Two identical pieces together join a leg to a landing skid on a spraying drone, and this is one of them. Both members are 20 mm round tubes; their axes meet at right angles, and the leg's end stands 17 mm from the skid's axis. The leg leans 21° from upright, the ground is 20 mm below the skid's axis, and a hard landing sends 331 N up through the joint. The tubes may not be drilled here, a bent leg must be replaceable in the field, and 16,000 pieces a year will live in mud and farm chemicals.

I split the joint in the plane of both axes, so two equal halves close round the tubes and one mould makes both. Glass-filled nylon does not corrode and has the stiffness to grip.

Each half stops 0.2 mm short of the middle plane. The 0.4 mm gap lets the screws squeeze the tubes before the halves meet. The sleeves are about 26 mm across, with a wall near 3 mm, and reach 24 mm each way along the skid and 48 mm up the leg.

Two M3 screws pass through ears beside the leg. The ears are 5 mm thick, and as bare plates they would bend more under the screws and ease the grip on the leg. So two gussets tie each ear to the leg's sleeve, 33 and 45 mm from the skid's axis, about 2.5 mm thick and sloping from the ear's outer face to the sleeve. Where the ear leaves the sleeve, they raise its second moment of area from about 205 to 335 mm⁴, which makes it 1.6 times as stiff there. Between them they leave 9 mm for each screw's head and nut. A third passes between the tubes, 13.5 mm above the skid's axis, so neither tube is drilled. The leg's end rests on a step and a central post at 17 mm, so landing load does not depend on grip alone. Nothing hangs lower than 13 mm below the skid's axis, clear of the ground.

The model, in CadQuery:

```python
"""Tee half."""

import math
import cadquery as cq

LEG_D = 20
TEE_D, TEE_HALF, TEE_H, TEE_GAP, LEG_FROM = 26, 24, 48, 0.2, 17
TEE_SCREWS = [(-16, 39, 5), (16, 39, 5), (0, 13.5, 13.5)]  # along the skid, along the leg, height of the boss


def tan(degrees):
    return math.tan(math.radians(degrees))


def inset(points, by):
    """A counter-clockwise polygon with every side moved inward."""
    out = []
    for a, b, c in zip([points[-1], *points], points, [*points[1:], points[0]]):
        u, v = (cq.Vector(b) - cq.Vector(a)).normalized(), (cq.Vector(c) - cq.Vector(b)).normalized()
        out.append((b[0] - by * (u.y + v.y) / (1 + u.dot(v)), b[1] + by * (u.x + v.x) / (1 + u.dot(v))))
    return out


def outline(points, radius):
    return cq.Sketch().polygon([*points, points[0]]).vertices().fillet(radius)


tee = (
    cq.Workplane("XZ")
    .polyline([(-TEE_HALF, 0), (-TEE_HALF + 0.3, TEE_D / 2), (TEE_HALF - 0.3, TEE_D / 2), (TEE_HALF, 0)])
    .close()
    .revolve(360, (0, 0, 0), (1, 0, 0))
)
sleeve = (
    cq.Workplane("XZ")
    .polyline([(0, 0), (TEE_D / 2 - 0.2, 0), (TEE_D / 2 - 0.2, TEE_H - 0.3), (0, TEE_H)])
    .close()
    .revolve(360, (0, 0, 0), (0, 1, 0))
)
tee = tee.union(sleeve)

(ear_x, ear_z, ear_t), (x, z, high) = TEE_SCREWS[1:]
ears = [(8, ear_z - 19), (ear_x + 5, ear_z - 5), (ear_x + 5, ear_z + 5), (ear_x + 2.5, TEE_H - 0.6)]
ears = [*ears, *((-u, v) for u, v in ears[::-1])]
tee = tee.union(
    cq.Workplane("XZ")
    .placeSketch(outline(ears, 3), outline(inset(ears, 0.15), 3).moved(cq.Location(cq.Vector(0, 0, ear_t))))
    .loft(ruled=True)
)
for side in (-1, 1):  # gussets tie each ear to the sleeve
    tee = tee.union(
        cq.Workplane("XZ", origin=(0, -(ear_t - 1), ear_z + side * 6))
        .rect(2 * (ear_x + 1.5), 2 * 1.3)
        .workplane(offset=1)
        .rect(2 * (ear_x + 1.47), 2 * 1.27)
        .workplane(offset=TEE_D / 2 - 2 - ear_t)
        .rect(2 * 5, 2 * 1.1)
        .loft(ruled=True)
    )
tee = tee.union(
    cq.Workplane(
        obj=cq.Solid.makeCone(4.5, 4.5 - high * tan(1.5), high, cq.Vector(x, 0, z), cq.Vector(0, -1, 0))
    )
)

tee = tee.cut(cq.Workplane("XY", origin=(0, 0, LEG_FROM)).circle(LEG_D / 2).extrude(TEE_H + 1 - LEG_FROM))
tee = tee.cut(cq.Workplane("XY").circle((LEG_D - 1) / 2).extrude(LEG_FROM))
boss_r = LEG_FROM - z
tee = tee.union(
    cq.Workplane(
        obj=cq.Solid.makeCone(boss_r - 11 * tan(1), boss_r, 11, cq.Vector(0, 0, z), cq.Vector(0, -1, 0))
    )
)
tee = tee.cut(cq.Workplane("YZ").circle(LEG_D / 2).extrude(TEE_HALF + 1, both=True))
for x, z, high in TEE_SCREWS:
    tee = tee.cut(cq.Workplane("XZ", origin=(x, 1, z)).circle(3.2 / 2).extrude(high + 2))
tee = tee.cut(cq.Workplane("XZ", origin=(0, -TEE_GAP, 0)).rect(100, 200).extrude(-50))

result = tee
```
